- Upper right side member of a dicing saw's welded lower frame, under the water pan and the cage.
- Datums: its front end, outer side, and the plane on which pan and cage stand.
- Two legs, 50 mm wide and 100 deep, end 100 mm below that plane. Their middles lie 230 and 675 mm back, outer sides flush.
- Cross beams, 100 mm wide and 50 high, meet its inner side there, 50 mm in, tops in that plane.
- Four M6 thread bosses, 15.9 mm across and 12 long, sit flush in the top. Pan pillars: 63 and 272 mm back, 14 in. Cage: 415 and 700 back, 17 in.
- A switch bracket, 22 mm wide, stands on top at the front end, its middle 15 mm in.
- Load: 1,230 N on the front pillar.
- Room: 2 mm free outside, 4 inside.
- Dry; 200 a year.

The legs stop 100 mm below the pan's plane and are 50 mm wide, so a 100 × 50 × 3 mm S235 tube on edge fills the height and puts its side walls over theirs. It is sawn to 725 mm, drilled, and powder coated after welding.

The rear end is flush with the rear leg. The front end runs 180 mm past the front leg, to carry the switch bracket and the first pillar, which stands 117 mm ahead of that leg. The moment there is 1,230 N × 0.117 m = 144 N m. With a section modulus of about 21,500 mm³ that is 7 MPa, far below the steel's 235.

An M6 thread cut in the 3 mm wall would have only three turns. The top therefore has four 16 mm holes, into which the 12 mm bosses are welded. The holes nearest the edge still end 1 mm short of the corner radius.

The part in CadQuery (millimetres):

```python
"""Right beam.

x runs toward the outer side, y back and z up. The origin lies in the middle of the tube's section, 280 behind its front end:
the outer side is at x = 25, and the plane on which pan and cage stand at z = 50."""

import cadquery as cq

SIDES = (-1, 1)
front = -280
frame_half, frame_back = 230, 445
tube_w, tube_h, tube_wall, tube_r = 50, 100, 3, 5
tube_x = frame_half - tube_w / 2
boss_d = 16
angle_leg = 30
post_x = frame_half - angle_leg / 2
foot_rail_x = post_x - 2
foot_rail_ys = (135, 420)
pillar_x, pillar_ys = 216, (-217, -8)

pillar_spots = [(side * pillar_x, y) for side in SIDES for y in pillar_ys]
cage_spots = [(side * foot_rail_x, y) for side in SIDES for y in foot_rail_ys]


def rounded_bar(w, h, r):
    return (
        cq.Workplane("XY", origin=(0, front, 0))
        .box(w, frame_back - front, h, centered=(True, False, True))
        .edges("|Y")
        .fillet(r)
    )


def beam_tube(side):
    """The upper tube on that side, drilled for the bosses of the pan's pillars and of the cage."""
    tube = rounded_bar(tube_w, tube_h, tube_r).cut(
        rounded_bar(tube_w - 2 * tube_wall, tube_h - 2 * tube_wall, tube_r - tube_wall)
    )
    bores = (
        cq.Workplane("XY", origin=(0, 0, tube_h / 2))
        .pushPoints([(x - side * tube_x, y) for x, y in pillar_spots + cage_spots if x * side > 0])
        .circle(boss_d / 2)
        .extrude(-tube_wall)
    )
    return tube.cut(bores)


result = beam_tube(1)
```
